- Holds the two frame plates of a spraying drone apart near their long sides, and gives the belly fairing something to screw into.
- Datum: top face of the lower plate, on the post's own axis.
- The upper plate's underside is at 48 mm. Both plates are 2.5 mm thick, with 3.4 mm holes on the axis.
- From above, an M3 screw reaches 7.5 mm below the upper plate.
- From below, an M3 screw reaches 6 mm above the datum.
- The axis stands 10 mm inside the upper plate's edge.
- Loads are light: the fairing's weight, and vibration from the rotors.
- Damp air with traces of spray.
- 1,200 a year.

This is a spacer with a thread at each end, so I want the least work per piece. Round 6061 bar, 6 mm across, is sawn to 48 mm and tapped M3 from both ends. Nothing needs milling, and the post has no wrong way up.

The threads are 8.5 mm deep, which clears the longer screw's 7.5 mm, and the tap drill runs 1.5 mm further to leave room for the tap's lead. The two holes stay well apart, with solid bar between them. Six millimetres leaves 1.5 mm of wall round the thread, enough for a light load, and it sits easily within the 10 mm to the plate's edge. Aluminium saves weight over steel, and anodising protects it from the spray.

The part in FreeCAD (millimetres):

```python
"""Side post."""

import math
import FreeCAD as App
import Part
from FreeCAD import Vector

PITCH = {3: 0.5, 4: 0.7, 5: 0.8, 6: 1}


def tan(degrees):
    return math.tan(math.radians(degrees))


def tapped(start, way, size, depth):
    """A blind tapped hole: the thread, the tap drill three pitches deeper, and its point."""
    core, floor = size - PITCH[size], depth + 3 * PITCH[size]
    thread = Part.makeCylinder(size / 2, depth, start, way)
    drill = Part.makeCylinder(core / 2, floor, start, way)
    point = Part.makeCone(core / 2, 0, core / 2 / tan(70), start + way * floor, way)
    return thread.multiFuse([drill, point])


PLATE_GAP = 48
SIDE_POST_D = 6
POST_THREAD = 8.5

post = Part.makeCylinder(SIDE_POST_D / 2, PLATE_GAP)
post = post.cut(tapped(Vector(0, 0, 0), Vector(0, 0, 1), 3, POST_THREAD))
post = post.cut(tapped(Vector(0, 0, PLATE_GAP), Vector(0, 0, -1), 3, POST_THREAD))

result = post.removeSplitter()
Part.show(result)
```
